Air actuator over the little finger's knuckle in a therapy glove; it lengthens under pressure to bend the finger and shortens under vacuum.

- Its path is curved in the plane of the hand. From the root joint, z along the root's axis and x toward the ring finger, the held places are:
  - root (0, 0), 0°
  - clip (0.15, 17.0), 1°
  - clip (−0.8, 32.5), −8°
  - far joint (−6.4, 49.6), −28°
- Each clip grips a 10 mm diameter over 3 mm; the far end is gripped at 10 mm over its last 3 mm, the root end over its last 1.5 mm, next to which a recess 11.4 mm wide takes the cuff's swell over the barb.
- Barbed spigots enter the ends: crest 9.3 mm at the root, 9.0 mm at the far joint.
- Cloth and soles reach up to 9 mm below the axis.
- The knuckle bends 70°, 22 mm below the axis.
- +110 to −60 kPa, 13 N at 100 kPa, 100,000 strokes.
- 20,000 a year.

A straight piece forced round this path would push sideways on its clips, so it is moulded to the curve. The material is silicone, 80 Shore A, pressed on a ribbed mandrel of the same shape.

The last span turns 20°, which fixes the fold count. It is about 13.5 mm long on the axis and 0.35 × 8.5 = 3 mm shorter at the inner crests. Six folds there would have a pitch of 1.75 mm with crests 1.7 mm thick, practically touching. Five leave 0.4 mm, so all three spans have five. Crests and grooves keep their shape and the flanks take the bend.

The knuckle asks for 1.22 × 22 = 27 mm, or 1.8 mm from each of the fifteen folds. At 17 mm over the crests and 10 mm in the grooves, the mean of about 13 mm gives 13.3 N at 100 kPa and clears the cloth by 0.5 mm. The wall is 0.7 mm. The cuffs have an 8 mm bore, which the barbs stretch by 12 to 16%.

The part in CadQuery (millimetres):

```python
"""Little knuckle bellows."""

import math
import cadquery as cq

FOLD_D, NECK_D, BELLOWS_WALL, NECK_BORE = 17, 10, 0.7, 8  # the necks are thicker than the folds
GROOVE_R = 0.15  # a crest is rounded a wall more than a groove
OPEN_FOLDS = 5
CLIP_L = 6
NARROW_L = 3
LITTLE_LEAN = -20
LITTLE_BEND = [(18, 0), (15.5, 9), (17, 8)]  # back along the hand's edge from the first coupling: distance and lean of two clips and the holder


def place(x, z, lean):
    return cq.Location((x, 0, z), (0, 1, 0), lean)


def along(z):
    return cq.Location((0, 0, z))


def position(location):
    return cq.Vector(*location.toTuple()[0])


def knuckle_stations():
    """The holder at the origin, two clips, and the first coupling."""
    bend = LITTLE_BEND[::-1]
    leans = [lean for _, lean in bend] + [LITTLE_LEAN]
    x, z = 0, 0
    stations = [place(0, 0, 0)]
    for (distance, lean), next_lean in zip(bend, leans[1:]):
        a = math.radians((lean + next_lean) / 2 - leans[0])
        x, z = x + distance * math.sin(a), z + distance * math.cos(a)
        stations.append(place(x, z, next_lean - leans[0]))
    return stations


def fold_arcs(start, finish, folds, inside):
    """The grooves and crests from one neck to the next: the place of each, and the radii and heights of three points on it."""
    reach = (position(finish) - position(start)).Length / 3
    path = cq.Edge.makeBezier(
        [position(at) for at in (start, start * along(reach), finish * along(-reach), finish)]
    )
    low, high = NECK_D / 2 + GROOVE_R, FOLD_D / 2 - GROOVE_R - BELLOWS_WALL  # the arcs' centres
    groove, crest = (GROOVE_R + BELLOWS_WALL, GROOVE_R) if inside else (GROOVE_R, GROOVE_R + BELLOWS_WALL)
    run, rise = path.Length() / folds / 2, high - low
    slope = math.atan2(rise, run) + math.asin((groove + crest) / math.hypot(run, rise))
    arcs = []
    for k in range(2 * folds + 1):
        at, way = path.positionAt(k / folds / 2), path.tangentAt(k / folds / 2)
        turns = {0: (0, slope / 2, slope), 2 * folds: (-slope, -slope / 2, 0)}.get(k, (-slope, 0, slope))
        centre, radius = (high, crest) if k % 2 else (low, -groove)
        if inside and k in (0, 2 * folds):
            centre = NECK_BORE / 2 + groove
        points = [(centre + radius * math.cos(t), abs(radius) * math.sin(t)) for t in turns]
        arcs.append((place(at.x, at.z, math.degrees(math.atan2(way.x, way.z))), points))
    return arcs


def rim(at, radius, z):
    return cq.Edge.makeCircle(radius).moved(at * cq.Location((0, 0, z), (0, 0, 1), 90))


def round_face(at, points):
    """A crest or groove, turned about the axis of its place."""
    first, middle, last = points
    ring = (
        cq.Workplane("YZ")
        .moveTo(0, first[1])
        .lineTo(*first)
        .threePointArc(middle, last)
        .lineTo(0, last[1])
        .close()
        .revolve(360, (0, 0, 0), (0, 1, 0))
    )
    return ring.faces("%TORUS").val().moved(at)


def bellows_form(inside=False, beyond=0):
    """The solid within the section's outer or inner face, from the origin along +z; its cuffs may run on."""
    stations, radius = knuckle_stations(), (NECK_BORE if inside else NECK_D) / 2
    halves = [CLIP_L / 2, *[NARROW_L / 2] * (len(stations) - 2), CLIP_L / 2]
    arcs = [
        arc
        for k in range(len(stations) - 1)
        for arc in fold_arcs(
            stations[k] * along(halves[k]), stations[k + 1] * along(-halves[k + 1]), OPEN_FOLDS, inside
        )
    ]
    root, tip = along(-beyond), stations[-1] * along(beyond)

    # crests and grooves keep their shape, and the flanks take the bend
    rims = [
        rim(root, radius, 0),
        *(rim(at, r, z) for at, points in arcs for r, z in points[::2]),
        rim(tip, radius, 0),
    ]
    rounds = [round_face(at, points) for at, points in arcs]
    flanks = [cq.Face.makeRuledSurface(first, second) for first, second in zip(rims[::2], rims[1::2])]
    ends = [cq.Face.makeFromWires(cq.Wire.assembleEdges([edge])) for edge in (rims[0], rims[-1])]
    shell = cq.Shell.makeShell([ends[0], *rounds, *flanks, ends[1]])
    return cq.Workplane(obj=cq.Solid.makeSolid(shell).fix())


result = bellows_form().cut(bellows_form(True, 1))
```
